A table game has four sloping chutes, up which plastic tokens slide at up to about 1.3 m/s, and each chute needs a coloured marking on its floor. The marking lies in a flat sunk bed 0.15 mm deep. Measured along the slope from the chute's upper end, the bed runs from 0.7 to 21.4 mm and widens evenly from 26.4 to 48 mm, with corners of 1 mm radius. Nothing may stand proud of the chute or lift when tokens and fingers rub over it indoors, and 200,000 are needed a year.

The marking has to lie in a shallow bed without standing proud of it, so I drew self-adhesive PVC film 0.10 mm thick, adhesive included. It lies 0.05 mm below the chute's floor, and a film 10% over its thickness still lies 0.04 mm below. Film of 0.15 mm, the depth of the bed, leaves nothing for tolerance: 10% over its thickness, it stands 0.015 mm proud, where tokens can catch its edge. At 200,000 a year a steel-rule die cuts it cheaply, and the film can stay on its backing until it is applied.

The outline follows the bed's taper: 25.4 mm wide near the upper end and 44 mm near the lower. It stays about 0.8 to 1.1 mm inside the bed's edges, which leaves room for placing by hand and keeps the film from riding up on those edges. The lower edge has a shallow notch, 2.8 mm deep. All corners are rounded by 0.6 mm, because a sharp corner of film is the first to peel.

The part in CadQuery (millimetres):

```python
"""Hub label."""

import cadquery as cq

LABEL_T = 0.10  # with its adhesive; the bed is 0.15 deep
HUB_LABEL = [(1.5, 12.7), (19.5, 22), (20.3, 21), (20.3, 13), (17.5, 11)]


def both_sides(points):
    """An outline that is symmetric about x, from its half."""
    return [(x, -y) for x, y in points] + points[::-1]


def make_hub_label():
    return (
        cq.Workplane("XY")
        .polyline(both_sides(HUB_LABEL))
        .close()
        .extrude(LABEL_T)
        .edges("|Z")
        .fillet(0.6)
    )


result = make_hub_label()
```
